Rail blocks run on opposite faces of a welded beam and a welded ram, and rigid plates join them. If a plate is pulled down over a gap, the two opposed rails are strained against each other. A filler is wanted between each block and its plate.

- Gap: nominally 3 mm, different at every block, measured during assembly.
- Block: steel body 70 mm long and 60 mm wide, with soft end caps beyond it that must stay unloaded.
- Four M8 screws on a 40 x 40 mm square pass from the plate into the block.
- Pressure from the block: up to 30 kN.
- It must not settle, or the rails lose their fit.
- 96 a year, each for its own place.

Since every gap differs, the thickness can't be a drawing size. The spacer is laser-cut and drilled from S235 plate, then ground on both faces to the gap measured at its block. It is shown at the nominal 3 mm. One solid piece also avoids the spring of a stack of thin shims.

The outline is 70 x 58 mm: the full length of the block's steel body, so the end caps stay free, and 1 mm inside each long side. That leaves about 3,800 mm² after the holes. The block's 30 kN presses on it with 8 MPa, and the four M8 screws of class 12.9, which clamp with up to about 30 kN each, add 32 MPa. S235 yields at 235 MPa, so at 40 MPa in all plain mild steel won't settle.

Four 9 mm holes clear the M8 screws. The corners are rounded to 3 mm. The faces stay bare, because paint would creep under the screws and spoil the fit.

The part in build123d (millimetres):

```python
"""Block spacer. Each is ground to the gap that is measured at its block, so that the two opposed rails aren't strained."""

from types import SimpleNamespace as Sizes
from build123d import *

CLEAR = {4: 4.5, 5: 5.5, 6: 6.6, 8: 9, 10: 11, 12: 13.5, 27: 30}  # ISO 273
RAIL30 = Sizes(w=28, h=26, waist=20.5, pitch=80, screw=8, hole=9, head=14, sink=12, top=45, gap=6, block_w=60, block_l=97.4, steel_l=70, holes=40, deep=10, kg_m=4.47)
BLOCK_SPACER = 3  # between each size 30 block and its plate
PZ = (0, 0, 1)
BELOW = (Align.CENTER, Align.CENTER, Align.MAX)
BOTH = (1, -1)


def grid(dx, dy, x=0, y=0):
    return [(x + i * dx / 2, y + j * dy / 2) for i in BOTH for j in BOTH]


def level(points, z):
    return [(x, y, z) for x, y in points]


def facing(points, way):
    """A place at each point, with its z axis along way."""
    return [Plane(point, z_dir=way).location for point in points]


def drill(points, out, d, depth):
    """Holes from points on a face that looks along out."""
    with Locations(*facing(points, out)):
        Cylinder(d / 2, depth, align=BELOW, mode=Mode.SUBTRACT)


with BuildPart() as spacer:
    with BuildSketch():
        RectangleRounded(RAIL30.steel_l, RAIL30.block_w - 2, 3)
    extrude(amount=BLOCK_SPACER)
    drill(level(grid(RAIL30.holes, RAIL30.holes), BLOCK_SPACER), PZ, CLEAR[RAIL30.screw], BLOCK_SPACER)

result = spacer.part
```
